In an aluminium block 31 mm high, a steel M8 post is screwed up and down at every syringe change and pulls upward with 115 N, so the block needs a lasting thread. Heights count from the block's underside, which is open during assembly: a spring 9.8 mm across stands round the post on this part's top, at 24.5 mm, and the post's lower end works between 0.5 and 19.5 mm. The post's axis is 7 mm from the block's rear face, and the hole in the block may be made to suit. 1,500 a year.

Steel turning daily in an aluminium thread would wear it, so the thread goes in a brass bush. C360 turns cleanly and runs well against a steel post.

The pull is upward, so I press the insert in from below and give it a rim at its foot, 11.5 mm across and 2 mm thick. The post then seats the rim against the block instead of drawing the insert out. The rim's pressure is 115 N on about 17 mm², or 7 MPa.

The body is 10.53 mm across, for a hole of 10.5 mm. That leaves 1.25 mm of brass round the M8 thread and just enough top face for the spring, while the block keeps over 1 mm of wall behind the rim. A small taper at the top starts it in the hole.

It is 14 mm long and threaded right through, so the post can pass out below when it is screwed down. At its highest working point the post still has 5 mm of thread.

The part in CadQuery (millimetres):

```python
"""Post insert. Pressed into the block from below, so that the post's pull seats its rim.
z = 0 at its top, which lies 24.5 mm above the block's underside"""

import cadquery as cq

TAIL_GRIP = 0.03
POST_D = 8
INSERT_D = 10.5
INSERT_L = 14
INSERT_RIM = (11.5, 2)


def turned(*profile):
    """A round body about z, from its (radius, z) outline."""
    return cq.Workplane("XZ").polyline(profile).close().revolve(360, (0, 0), (0, 1))


def insert_profile():
    """From its top to the back of its rim."""
    r, rim, step = (INSERT_D + TAIL_GRIP) / 2, INSERT_RIM[0] / 2, INSERT_RIM[1] - INSERT_L
    return [(r - 0.2, 0), (r, -0.5), (r, step), (rim, step), (rim, -INSERT_L)]


result = turned((POST_D / 2, 0), *insert_profile(), (POST_D / 2, -INSERT_L))
```
